- Keeps rain out of a control box, both round its lid and round four instruments that stand up through the lid.
- Datum: the box's middle. The box is 205 × 270 mm. Its long edges have flanges 17 mm wide; its short edges are bare 1.5 mm sheet.
- The lid is 2 mm steel. It seats on six round standoffs of 7.1 mm at x ±93, y 0 and ±115, which hold it 2.5 mm above the rim.
- Instruments: 39 mm round at (18, −22) and (−18, 22); 30 mm square, its corners rounded to 2 mm, at (18, −68) and (−18, 68). The lid's openings leave 1 mm round each.
- A panel nut 30 mm across its corners sits under the lid at (18, 50). Switches hang from the lid along x −60.
- It comes off with the lid for service.
- 300 a year.

One sheet does both jobs: a frame for the rim and a band across the middle for the instruments.

The lid stops 2.5 mm above the rim, so 3 mm sheet is squeezed 17 %, set by the standoffs and not by how hard a fitter tightens. The frame is 17 mm wide on the flanges. On the bare edges 8 mm is enough to cover the sheet with room for error.

The band is 84 mm wide. Its openings are 0.6 mm smaller than the instruments, so the rubber grips them and closes the 1 mm gap the lid leaves. The square openings have the instruments' own corner radius of 2 mm, so the rubber grips there by 0.4 mm; a radius of 0.5 mm would leave a slit of 0.2 mm at each corner that lets rain in. The panel nut gets a 33 mm hole. A window of 43.5 × 254 mm lies on each side of the band, and the switches hang through one of them.

EPDM stands up to weather. It must be soft closed-cell sponge: solid EPDM, at about 3.5 MPa, would push back with 0.6 MPa, or 10 N on each millimetre of flange, and bow the lid between its screws by about as much as the 0.5 mm squeeze. The sheet is self-adhesive, so the gasket stays on the lid. A steel-rule die cuts every opening in one stroke and costs far less than a mould.

CAD program (FreeCAD, mm):

```python
"""Control gasket."""

import math
import FreeCAD as App
import Part
from FreeCAD import Vector

FLANGE_W = 17
FLANGE_SCREW = 9.5
GASKET_T = 3
GASKET_SIDE = 8
GASKET_HOLE = 7.5
LID_R = 3
LID_HOLE = 4.5
CONTROL_BOX = (205, 270, 64)
LID_SCREW_INSET, LID_SCREW_PITCH = 20, 130
MANIFOLD_X = 18
GAUGE_Y = -22
SENSOR_Y = -68
GAUGE_D = 39
SENSOR_W = 30
WINDOW_R = 2  # the square instruments' own corner radius, so that the rubber grips their corners too
DIAL_GRIP = 0.6
DIAL_BAND = 84
METER_ROOM = 33
METER_AT = (18, 50)


def lid_screws(size):
    length, width, _ = size
    count = math.ceil((width - 2 * LID_SCREW_INSET) / LID_SCREW_PITCH)
    return [(side * (length / 2 - FLANGE_SCREW), (width - 2 * LID_SCREW_INSET) * (k / count - 0.5)) for side in (1, -1) for k in range(count + 1)]


def rounded_box(x, y, length, width, height, radius):
    """A box centred on (x, y) with rounded upright edges."""
    box = Part.makeBox(length, width, height, Vector(x - length / 2, y - width / 2, 0))
    return box.makeFillet(radius, [e for e in box.Edges if e.BoundBox.ZLength > height / 2])


def cover(size, thickness, windows=(), screw_hole=LID_HOLE):
    """A flat piece of a tray's outline; windows are (x, y, d) or (x, y, length, width)."""
    plate = rounded_box(0, 0, size[0], size[1], thickness, LID_R)
    openings = [Part.makeCylinder(screw_hole / 2, thickness, Vector(x, y, 0)) for x, y in lid_screws(size)]
    for x, y, *window in windows:
        if len(window) == 2:
            openings.append(rounded_box(x, y, *window, thickness, WINDOW_R))
        else:
            openings.append(Part.makeCylinder(window[0] / 2, thickness, Vector(x, y, 0)))
    return plate.cut(openings)


def dial_windows(more):
    return [window for s in (1, -1) for window in ((s * MANIFOLD_X, s * GAUGE_Y, GAUGE_D + more), (s * MANIFOLD_X, s * SENSOR_Y, SENSOR_W + more, SENSOR_W + more))]


inner, outer = DIAL_BAND / 2, CONTROL_BOX[0] / 2 - FLANGE_W
sides = [(side * (inner + outer) / 2, 0, outer - inner, CONTROL_BOX[1] - 2 * GASKET_SIDE) for side in (1, -1)]

result = cover(CONTROL_BOX, GASKET_T, [*sides, *dial_windows(-DIAL_GRIP), (*METER_AT, METER_ROOM)], GASKET_HOLE)
Part.show(result)
```
